- Job: carry the two bumpers that stop a robot's lower arm at both ends of its swing, should the control fail.
- Datum: the shoulder axis, and the robot's middle plane. Sizes are rearward, then up.
- Upper bumper: base centre at (357, 54), base sloping up to the rear at 51.3°. It faces up and forward.
- Lower bumper: base centre at (286, −13), base sloping down to the rear at 22°. It faces down.
- Both bumpers have an 80 mm base and an M12 stud 20 mm long. Their centres are 128 mm right of the middle plane.
- The part is held from one side only, by a 40 mm steel plate whose near face is 188 mm right of the middle plane.
- Load: 95 kN square to either base, one at a time. The steel must stay elastic.
- 60 a year.

Each blow acts 60 mm from the supporting plate, so the part is a short cantilever with 95 kN × 0.06 m = 5.7 kN m at its root. Two separate brackets would each need that strength. One block does both jobs: its two limbs stand at 73° to each other, so whichever limb is hit, the other stands nearly edge-on behind it as a deep rib.

The block is flame-cut from 100 mm S355 plate, with the plate's thickness as its length, and its end is welded to the support. The section is about 5,800 mm², so average shear is 95,000 / 5,800 = 16 MPa. Bending at the root I estimate at 155 MPa, well within the steel's yield.

Each seat is 86 mm long, which supports the whole 80 mm bumper base. The upper limb is about 30 mm thick and its M12 thread goes right through. The lower thread is blind: the drill stops at 29 mm, inside some 36 mm of steel.

The part in build123d (millimetres):

```python
"""Arm stop. The finger, drawn about the shoulder axis: x is rearward, y up and z to the right.

Its free end is z = 0, which lies 88 mm right of the robot's middle plane."""

from math import acos, asin, atan2, cos, degrees, hypot, radians, sin
from build123d import *

ARM = 1100
ARM_BACK = 40
OVERRUN = 1
PITCHES = {3: 0.5, 4: 0.7, 5: 0.8, 6: 1, 8: 1.25, 10: 1.5, 12: 1.75, 16: 2, 20: 2.5, 24: 3}
TAP_DRILL = {3: 2.5, 4: 3.3, 5: 4.2, 6: 5, 8: 6.8, 10: 8.5, 12: 10.2, 16: 14, 20: 17.5, 24: 21}
THREAD_DEPTH = {8: 20, 10: 22, 12: 24, 24: 45}  # of blind holes
BUMPER_D, BUMPER, BUMPER_STUD = 80, 95, (12, 20)
BUMPER_SEAT = BUMPER_D / 2 + 3
BACK_STOP_RADIUS, FORWARD_STOP_RADIUS, FORWARD_STOP_ANGLE = 265, 270, -22
FINGER = 100
FINGER_NOSE = 18
FINGER_BACK = 30
ROOT_RADIUS, HEAD_RADIUS = 150, 105
DOWN = (Align.CENTER, Align.CENTER, Align.MAX)


def polar(radius, angle, centre=(0, 0)):
    return centre[0] + radius * cos(radians(angle)), centre[1] + radius * sin(radians(angle))


def turned(angle, x, y):
    """The point (x, y) of a frame that is turned by that angle."""
    return polar(y, angle + 90, polar(x, angle))


def outline(*corners):
    """Straight edges anticlockwise round corners (x, y) and circles (x, y, radius); a negative radius is hollow."""
    stops = [(*c, 0)[:3] for c in corners]
    ahead = stops[1:] + stops[:1]
    normals = [degrees(atan2(b[1] - a[1], b[0] - a[0]) - acos((a[2] - b[2]) / hypot(b[0] - a[0], b[1] - a[1]))) for a, b in zip(stops, ahead)]
    with BuildSketch() as sketch:
        with BuildLine():
            for k, (a, b) in enumerate(zip(stops, ahead)):
                came, goes = normals[k - 1], normals[k]
                if a[2]:
                    sweep = (goes - came) % 360 if a[2] > 0 else -((came - goes) % 360)
                    ThreePointArc(polar(a[2], came, a), polar(a[2], came + sweep / 2, a), polar(a[2], goes, a))
                Line(polar(a[2], goes, a), polar(b[2], goes, b))
        make_face()
    return sketch.sketch


def recess(d, depth):
    Cylinder(d / 2, depth, align=DOWN, mode=Mode.SUBTRACT)


def tapped(size):
    """A blind thread, drilled three pitches deeper."""
    recess(size, THREAD_DEPTH[size])
    recess(TAP_DRILL[size], THREAD_DEPTH[size] + round(3 * PITCHES[size]))


ARM_TAPER = degrees(asin((ROOT_RADIUS - HEAD_RADIUS) / ARM))
BACK_STOP_ANGLE = 90 - ARM_BACK - OVERRUN + ARM_TAPER


def under_finger(along, up=0):
    return turned(FORWARD_STOP_ANGLE, FORWARD_STOP_RADIUS + along, BUMPER + up)


def over_finger(along, down=0):
    return turned(BACK_STOP_ANGLE, BACK_STOP_RADIUS + along, -ROOT_RADIUS - BUMPER - down)


FINGER_BUMPERS = [Pos(*over_finger(0), BUMPER_D / 2) * Rot(0, 0, BACK_STOP_ANGLE) * Rot(-90, 0, 0), Pos(*under_finger(0), BUMPER_D / 2) * Rot(0, 0, FORWARD_STOP_ANGLE) * Rot(90, 0, 0)]

with BuildPart() as finger:
    extrude(outline(under_finger(-BUMPER_SEAT), under_finger(BUMPER_SEAT), over_finger(BUMPER_SEAT, FINGER_BACK), over_finger(BUMPER_SEAT), over_finger(-BUMPER_SEAT),
                    under_finger(-BUMPER_SEAT, FINGER_NOSE)), FINGER)
    with Locations(FINGER_BUMPERS[0]):
        recess(BUMPER_STUD[0], 2 * FINGER_BACK)
    with Locations(FINGER_BUMPERS[1]):
        tapped(BUMPER_STUD[0])

result = finger.part
```
